The payload of a survey drone hangs from this part in the nose. It is attached on the bench, then both go in together. Positions in mm: x aft from the nose, y from the centre plane, z up from the ground.

- Payload: 0.8 kg, top face at z 124, four M3 threads on a 32 square centred at x 100, y 0.
- Support: the rear face, at x 147, of a bar from z 130 to 150. Two M3 nuts sit in the bar at y ±19, z 140, reached from behind.
- Below the bar is a window 92 wide, from z 52 to 130. Part and payload slide forward through it.
- Rubber stops occupy the bar's rear face from y ±30 outwards.
- Landing: 5 g, so 39 N down at x 100.
- Outdoor use. 50 a year.

The payload sits ahead of the bar while the screws must be reached from behind it. An L does this: a plate that passes under the bar, and a flange that turns up against its rear face. One bend in 2 mm 5052 sheet makes it, laser-cut with all its holes.

The plate is 50 wide, inside the rubber stops, and runs forward to x 78, past the front payload screws. Its top is at z 126, so it clears the window's upper edge by 4 mm.

The 39 N acts 47 mm ahead of the bar: 1.84 N m. On the bend's 33 mm³ that is 55 MPa, and at most 64 across the flange's screw holes, against a yield near 190. The inside radius is 2 mm, equal to the thickness. The plate also has a Ø24 hole between the payload screws.

CAD program (OpenSCAD, mm):

```openscad
// Camera mount. It takes its camera on the bench, and slides in through the nose frame.

$fn = 96;

PLY = 3;
CLEAR_3 = 3.4;  // clearance hole for M3
NOSE_FRAME_X = 144;

// camera mount
MOUNT_T = 2;
MOUNT_W = 50;
MOUNT_REACH = 71;
MOUNT_Z = 124;
MOUNT_TOP = 148;
MOUNT_SCREW_Y = 19;
MOUNT_SCREW_Z = 140;
CAMERA_X = 100;
CAMERA_HOLES = 32;
CAMERA_OPENING = 24;
MOUNT_FACE = NOSE_FRAME_X + PLY + MOUNT_T;

SIDES = [-1, 1];  // left, right
eps = 0.01;

// A rectangle between pairs of limits, its lower right corner rounded.
module rounded(x, z, r) {
    hull() {
        translate([x[0], z[0]])
            square([x[1] - x[0] - r, z[1] - z[0]]);
        translate([x[0], z[0] + r])
            square([x[1] - x[0], z[1] - z[0] - r]);
        translate([x[1] - r, z[0] + r])
            circle(r);
    }
}

module profile() {
    difference() {
        rounded([MOUNT_FACE - MOUNT_REACH, MOUNT_FACE], [MOUNT_Z, MOUNT_TOP], 2 * MOUNT_T);
        rounded([MOUNT_FACE - MOUNT_REACH - eps, MOUNT_FACE - MOUNT_T],
                [MOUNT_Z + MOUNT_T, MOUNT_TOP + eps], MOUNT_T);
    }
}

// A hole through the floor.
module post(d, x, y = 0) {
    translate([x, y, MOUNT_Z - 1])
        cylinder(d = d, h = MOUNT_T + 2);
}

// A hole through the upright face.
module peg(d, y, z) {
    translate([MOUNT_FACE - MOUNT_T - 1, y, z])
        rotate([0, 90, 0])
            cylinder(d = d, h = MOUNT_T + 2);
}

difference() {
    rotate([90, 0, 0])
        linear_extrude(MOUNT_W, center = true)
            profile();

    for (i = SIDES, j = SIDES)
        post(CLEAR_3, CAMERA_X + i * CAMERA_HOLES / 2, j * CAMERA_HOLES / 2);
    post(CAMERA_OPENING, CAMERA_X);
    for (s = SIDES)
        peg(CLEAR_3, s * MOUNT_SCREW_Y, MOUNT_SCREW_Z);
}
```
